- Link that pushes and pulls a robot's leg from a servo's horn.
- Datum: middle of the hole in the horn's tip; x away from the leg, z up.
- Horn: 2.5 thick, tip 5 wide, upright hole 1.4 mm, countersunk 0.4 on both faces. It turns ±45° about an upright axis, and the link must swivel in the hole without a separate fastener.
- At the leg: a clamp 4.5 across with a level 1.2 mm hole, its axis at x −34.1, z −9.8. It pivots about a point 4 above that hole. The link's length is set here at assembly.
- Load: 5 N each way in walking; 16 N if the leg is blocked and the servo stalls.
- 6,000 a year.

The clamp's hole asks for 1 mm wire. A Z-bend at the horn is hinge and fastener in one: the wire passes down through the hole, and a tip that reaches 4 mm out over the horn keeps it from dropping out. The bends have a 2 mm radius, and the countersinks let them hook through.

From there the wire slopes down at 12° and levels out in a gentle 40 mm curve. The last 3 mm before the clamp's axis are level, so it enters the hole straight, and 2.7 mm beyond the axis brings its end just out of the clamp.

These cranks put the wire up to 5 mm off the line of force. At stall that bends it by 16 × 5 = 80 N mm, over a section modulus of 0.098 mm³: about 820 MPa. Mild steel would stay bent, so it is spring steel, formed cold on a wire bender.

CAD program (CadQuery, mm):

```python
"""Stride wire. Its origin is in the Z-bend, in the middle of the horn's hole."""

import math
import cadquery as cq

LEFT = 1
BOTTOM_Z = 156.5
HORN_FACE = 20
HORN_T = 2.5
HORN_R = 21
STRIDE_X = 14.5
REAR_HIP = -19.5
LEG_L = 186
LEG_Y = 34
LUG_DROP = 61
LUG_Y = 17.5
ANKLE_Z = 7.5
WIRE_D = 1
WIRE_TIP = 4
WIRE_OVER = 2.6
WIRE_BEND_R = 2
WIRE_SLOPE, WIRE_SWEEP_R, WIRE_LEVEL, WIRE_TAIL = 12, 40, 3, 2.7
CLAMP_WIRE_Z = -4
CLAMP_HOLE = 1.2
SWING = 5.4
HIP_Z = ANKLE_Z + LEG_L * math.cos(math.radians(SWING))
STRIDE_POSE = -math.degrees(math.asin(LUG_DROP * math.sin(math.radians(SWING)) / HORN_R))


def leg_place(side, hip):
    return (cq.Location((hip, side * LEG_Y, HIP_Z), (0, 1, 0), -side * SWING)
            * cq.Location((0, 0, 0), (0, 0, 1), 90 + side * 90))


def spot(place, x=0, y=0, z=0):
    return cq.Vector((place * cq.Location((x, y, z))).toTuple()[0])


STRIDE_SERVO = cq.Location(cq.Plane((STRIDE_X, 0, BOTTOM_Z), (1, 0, 0), (0, 0, -1)))
STRIDE_OUTPUT = STRIDE_SERVO * cq.Location((0, 0, 0), (0, 0, 1), -STRIDE_POSE)
WIRE_EYE = spot(STRIDE_OUTPUT, 0, -LEFT * HORN_R, HORN_FACE - HORN_T / 2)
LUG_EYE = spot(leg_place(LEFT, REAR_HIP), 0, LEG_Y - LUG_Y, -LUG_DROP)
WIRE_REACH = math.hypot(WIRE_EYE.x - LUG_EYE.x, WIRE_EYE.y - LUG_EYE.y)
WIRE_DROP = WIRE_EYE.z - LUG_EYE.z - CLAMP_WIRE_Z - (CLAMP_HOLE - WIRE_D) / 2
WIRE_KNEE = WIRE_REACH - WIRE_LEVEL - WIRE_SWEEP_R * math.tan(math.radians(WIRE_SLOPE / 2))
WIRE_CORNERS = [(WIRE_TIP, WIRE_OVER), (0, WIRE_OVER), (0, WIRE_KNEE * math.tan(math.radians(WIRE_SLOPE)) - WIRE_DROP),
                (-WIRE_KNEE, -WIRE_DROP), (-WIRE_REACH - WIRE_TAIL, -WIRE_DROP)]
WIRE_RADII = (WIRE_BEND_R, WIRE_BEND_R, WIRE_SWEEP_R)

path = cq.Workplane("XZ").moveTo(*WIRE_CORNERS[0])
for before, at, after, radius in zip(WIRE_CORNERS, WIRE_CORNERS[1:], WIRE_CORNERS[2:], WIRE_RADII):
    corner = cq.Vector(*at)
    back = (cq.Vector(*before) - corner).normalized()
    ahead = (cq.Vector(*after) - corner).normalized()
    setback = radius / math.tan(back.getAngle(ahead) / 2)
    start, end = corner + back * setback, corner + ahead * setback
    path = path.lineTo(start.x, start.y).tangentArcPoint((end.x, end.y), relative=False)
path = path.lineTo(*WIRE_CORNERS[-1])

wire = cq.Workplane("ZY", origin=(WIRE_TIP, 0, WIRE_OVER)).circle(WIRE_D / 2).sweep(path)

result = wire
```
